- The base of a lifting camera mast; it also houses the lift's motor. Datum: its bottom on a foot plate, and its own middle.
- Passes through a deck opening of 83 x 123 with R6 corners.
- A block closes it 113 above the foot. The block's spigot, 71.6 x 111.6, reaches 14 into it and takes three M5 screws through the front and three through the back, 24 apart and 7 below the top.
- The motor hangs from the block, 7 to the left of the middle: 52 across, with a flange 56 square.
- Two M16 x 1.5 cable glands enter the front, 8 right of the middle, 37 and 74 up.
- With the mast raised, shocks bend it by about 180 N m.
- Rain, spray; 200 yearly.

A box that is open at top and bottom is simply a length of tube. The motor's flange reaches 7 + 28 = 35 from the middle, and the deck allows 41.5. Hollow section 80 x 120 x 4 fits between: 36 inside leaves the flange 1 mm, and 40 outside leaves the deck 1.5.

It is sawn 113 long from S235, which welds to the foot plate. Strength is no issue: 180 N m on 39,300 mm³ is 4.6 MPa. The wall has another job, as the glands screw straight into it. Four millimetres give M16 x 1.5 about 2.7 turns, which holds a cable gland but wants a careful hand on the spanner.

Six 5.5 holes near the top take the block's screws. The spigot has only 0.2 a side, and a welded tube's inner bead and size tolerance can take more than that. So the mouth is milled inside to the drawn 72 x 112, 20 deep, which also clears the motor's flange, 6 thick under the spigot. That, the six holes and the two gland threads are the only machining.

The part in build123d (millimetres):

```python
"""Mast housing. Houses the lift's motor; z = 0 is its top."""

import math
from build123d import *

PLATE_Z = 338
BASE = (80, 120)
BASE_WALL = 4
BASE_TOP_Z = 487
BLOCK_H = 26
BLOCK_SPIGOT = 14
FOOT_T = 10
BASE_GLANDS_Z, BASE_SCREWS_X = (385, 422), (-24, 0, 24)
CLEAR = {3: 3.4, 4: 4.5, 5: 5.5, 6: 6.6, 8: 9, 10: 11, 12: 13.5}
HANGING = (Align.CENTER, Align.CENTER, Align.MAX)


def frame(origin, z_dir=(0, 0, 1), x_dir=None):
    return Plane(origin=origin, x_dir=x_dir, z_dir=z_dir).location


def path(corners, closed=False):
    """A wire through (point, size) pairs; a corner is rounded to a positive size and chamfered by a negative one."""
    runs = []
    for k, (point, size) in enumerate(corners):
        here = Vector(point)
        if not size:
            runs.append((here, None, here))
            continue
        back, ahead = ((Vector(corners[i % len(corners)][0]) - here).normalized() for i in (k - 1, k + 1))
        half = math.radians(back.get_angle(ahead)) / 2
        reach = size / math.tan(half) if size > 0 else -size
        crown = here + (back + ahead).normalized() * (size / math.sin(half) - size)
        runs.append((here + back * reach, crown if size > 0 else None, here + ahead * reach))
    edges = []
    for k, (start, crown, end) in enumerate(runs):
        if crown is not None:
            edges.append(Edge.make_three_point_arc(start, crown, end))
        elif (end - start).length > 1e-6:
            edges.append(Edge.make_line(start, end))
        following = runs[(k + 1) % len(runs)][0]
        if (closed or k + 1 < len(runs)) and (following - end).length > 1e-6:
            edges.append(Edge.make_line(end, following))
    return Wire(edges)


def outline(points):
    """A face that looks up, through corners (x, y) or (x, y, size)."""
    face = Face(path([(p[:2], p[2] if len(p) > 2 else 0) for p in points], closed=True))
    return face if face.normal_at().Z > 0 else -face


def drill(diameter, depth):
    """A hole down from each current location."""
    Cylinder(diameter / 2, depth, align=HANGING, mode=Mode.SUBTRACT)


def box_tube(width, height, wall):
    """The section of a cold-formed hollow section, EN 10219."""
    def rounded(w, h, r):
        return outline([(-w / 2, -h / 2, r), (w / 2, -h / 2, r), (w / 2, h / 2, r), (-w / 2, h / 2, r)])
    return Face(rounded(width, height, 2 * wall).outer_wire(), [rounded(width - 2 * wall, height - 2 * wall, wall).outer_wire()])


BLOCK_Z = BASE_TOP_Z - BLOCK_H
BASE_Z = PLATE_Z + FOOT_T


def base_screws():
    return [frame((x, way * BASE[1] / 2, -BLOCK_SPIGOT / 2), (0, way, 0)) for way in (-1, 1) for x in BASE_SCREWS_X]


with BuildPart() as housing:
    extrude(box_tube(*BASE, BASE_WALL), BASE_Z - BLOCK_Z)
    with Locations(*base_screws()):
        drill(CLEAR[5], BASE_WALL)
    with Locations(*[frame((-8, -BASE[1] / 2, z - BLOCK_Z), (0, -1, 0)) for z in BASE_GLANDS_Z]):
        drill(16, BASE_WALL)

result = housing.part
```
